The body of a wafer prealigner has a base plate and a top plate with 127 mm between their faces, and the top plate's front right corner needs a support that also ties it down. On one vertical axis, an M4 screw comes up through the base and reaches 7.2 mm into the support, and an M3 screw comes down through the top plate and reaches 5.2 mm. A sheet-metal wall stands 5 mm from this axis on one side. A round clinch nut, 6.3 mm across, stands 1.5 mm proud of that wall on the support's side; its axis is square to the wall, 5 mm above the base plate, and passes the support's axis at 5.7 mm. If the lift jams against its upper stop, up to 57 N pulls the plates apart. The part stands in clean-room air; 300 are needed a year.

This is a spacer with a thread in each end, so I turn it from 6061-T6 bar and anodise it. The length is 127 mm, the gap between the plates.

The nut on the wall limits the radius. Its nearest edge lies 5 - 1.5 = 3.5 mm from the axis toward the wall and 5.7 - 3.15 = 2.55 mm to the side, which is √(3.5² + 2.55²) = 4.3 mm away. A diameter of 8 mm leaves 1 mm of air at the wall, 0.3 mm at the nut, and 2 mm of metal round the M4 thread. Post and nut both stand still, so 0.3 mm will do, but the post can't grow thicker. Even if this post took the whole 57 N, the section at that thread is π/4 x (8² - 4²) = 38 mm², which gives 1.5 MPa.

The M4 thread is 9 mm deep and the M3 thread 7.5 mm, so neither screw bottoms before it clamps. Both end edges have a 0.3 mm chamfer.

CAD program (FreeCAD, mm):

```python
"""Round post."""

import FreeCAD as App
import Part
from FreeCAD import Vector

BASE_Z = 7
TOP_Z = 140
TOP_T = 6
CEILING_Z = TOP_Z - TOP_T
ROOM_H = CEILING_Z - BASE_Z
ROUND_POST_D = 8
PITCH = {1.6: 0.35, 2: 0.4, 2.5: 0.45, 3: 0.5, 4: 0.7, 6: 1}
FOOT_THREAD = (4, 9)
HEAD_THREAD = (3, 7.5)
UP = Vector(0, 0, 1)
DOWN = Vector(0, 0, -1)


def drill(shape, point, way, d, depth):
    return shape.cut(Part.makeCylinder(d / 2, depth, point, way))


def tap(shape, point, way, m, depth):
    """A blind thread; the tap drill runs two pitches further."""
    shape = drill(shape, point, way, m, depth)
    return drill(shape, point, way, m - PITCH[m], depth + 2 * PITCH[m])


post = Part.makeCylinder(ROUND_POST_D / 2, ROOM_H)
post = post.makeChamfer(0.3, [e for e in post.Edges if isinstance(e.Curve, Part.Circle)])
post = tap(post, Vector(0, 0, 0), UP, *FOOT_THREAD)
post = tap(post, Vector(0, 0, ROOM_H), DOWN, *HEAD_THREAD)

result = post
Part.show(result)
```
